This part joins the camera's pan motor to a rising post. Heights are from the motor's mounting face.

- Motor: a 20 mm hollow output with a flat, ending at 24 mm; the bracket plate reaches 4 mm.
- Post: 16 mm, sliding 80 mm in two bushes, 18 mm outside and 15 mm long.
- Key: stops the post turning. Its plate, 8 mm wide, seats 13.4 mm from the axis, with M3 screws at 28 and 36 mm; its 4 mm tongue spans 42 to 58 mm.
- Lift actuator, opposite the key, 22.5 mm off the axis: a 9 mm wide eye at 15 mm for an M4 screw, then a 16 mm body from 24 mm up.
- Camera head: its floor, at 64 mm, has a 24 mm slot; a block comes down to 86 mm.

The head weighs 3 kg and may hang sideways. Pan torque peaks at 6 N m. Outdoor use, 25 a year.

Everything here sits round one axis, so the column is turned from 6061-T6, then milled and drilled, and anodised against weather.

The outside steps to suit its neighbours:
- 36 mm from 6 to 22 mm high. It clears the bracket by 2 mm, and the actuator's eye bears on it: 22.5 − 4.5 = 18 mm.
- 28 mm up to 60 mm, which leaves 0.5 mm beside the actuator's body.
- 22 mm up to 86 mm, which passes the head's slot with 1 mm each side.

Inside, a 20 mm socket sits on the motor's output, and an M5 set screw bears on its flat. Above 24 mm the bore is 18 mm for the bushes, one at each end, which puts their centres 47 mm apart.

A shallow flat and a 4 mm slot through the wall take the key, so its tongue bears on the slot's sides. The post's keyway, 2.5 mm deep, pushes the tongue at about 7 mm from the axis, and the slot must hold the same force: 6 N m at 7 mm is 860 N. With the raised head hanging sideways, its weight some 0.2 m out, the neck's 2 mm wall sees about 10 MPa.

CAD program (build123d, mm):

```python
"""Pan column."""

from build123d import *

LEAD_IN = 0.5
X = Vector(1, 0, 0)
Z = Vector(0, 0, 1)
LEG = 32
TOOL_TOP = 2 * LEG
HEAD_Z = 128
TILT_AT = (-14, 32)
PAN_SHAFT = 20
PAN_HUB = 24
COLUMN_D, NECK_D, COLUMN_FOOT, COLUMN_SHOULDER, COLUMN_SCREW = 28, 22, 6, 60, 15
POST_BUSH_D = 18
POST_KEY, TONGUE_ENDS, KEY_SCREWS, KEY_SEAT, KEY_W, KEY_T = 4, (44, 56), (28, 36), 13.4, 8, 2  # a feather key through the column's wall
JACK_X = 22.5
JACK_EYE = 9


def half_section(points):
    """The section of a round piece about z, through (r, z) or (r, z, chamfer)."""
    with BuildSketch(Plane.XZ) as sketch:
        Polygon(*[p[:2] for p in points], align=None)
        for r, z, size in (p for p in points if len(p) == 3):
            chamfer(sketch.vertices().sort_by_distance((r, z, 0))[0], size)
    return sketch.sketch


def holes(d, points=((0, 0),), plane=Plane.XY, depth=None):
    """Holes square to a plane: through all, or as deep as depth on both sides of it."""
    with Locations(*[plane.location * Pos(*p) for p in points]):
        Hole(d / 2, depth)


def oblong(width, ends, plane):
    """A round-ended outline along the plane's x, between the centres of its ends."""
    with BuildSketch(plane) as sketch:
        with Locations((sum(ends) / 2, 0)):
            SlotCenterToCenter(ends[1] - ends[0], width)
    return sketch.sketch


COLUMN_TOP = HEAD_Z - TOOL_TOP + TILT_AT[1] - 10
SEAT_ENDS = (KEY_SCREWS[0], COLUMN_SHOULDER)
ALONG_POST = Plane((0, 0, 0), Z, X)

bore, socket, neck, r, foot, collar = POST_BUSH_D / 2, PAN_SHAFT / 2, NECK_D / 2, COLUMN_D / 2, JACK_X - JACK_EYE / 2, COLUMN_SCREW + 7
with BuildPart() as column:
    revolve(half_section([(socket, COLUMN_FOOT, LEAD_IN), (foot, COLUMN_FOOT, 1.5), (foot, collar, LEAD_IN), (r, collar), (r, COLUMN_SHOULDER, 1), (neck, COLUMN_SHOULDER),
                          (neck, COLUMN_TOP, 0.3), (bore, COLUMN_TOP, 0.3), (bore, PAN_HUB), (socket, PAN_HUB)]), Axis.Z)
    extrude(oblong(KEY_W + 2, SEAT_ENDS, ALONG_POST.offset(KEY_SEAT)), KEY_T, mode=Mode.SUBTRACT)
    extrude(oblong(POST_KEY, TONGUE_ENDS, ALONG_POST), r, mode=Mode.SUBTRACT)
    holes(3, [(0, z) for z in KEY_SCREWS], Plane.YZ.offset(r), 10)
    holes(5, [(0, COLUMN_SCREW)], Plane.YZ.offset(r), 10)
    holes(4, [(0, COLUMN_SCREW)], Plane.YZ.offset(-r), 10)

result = column.part
```
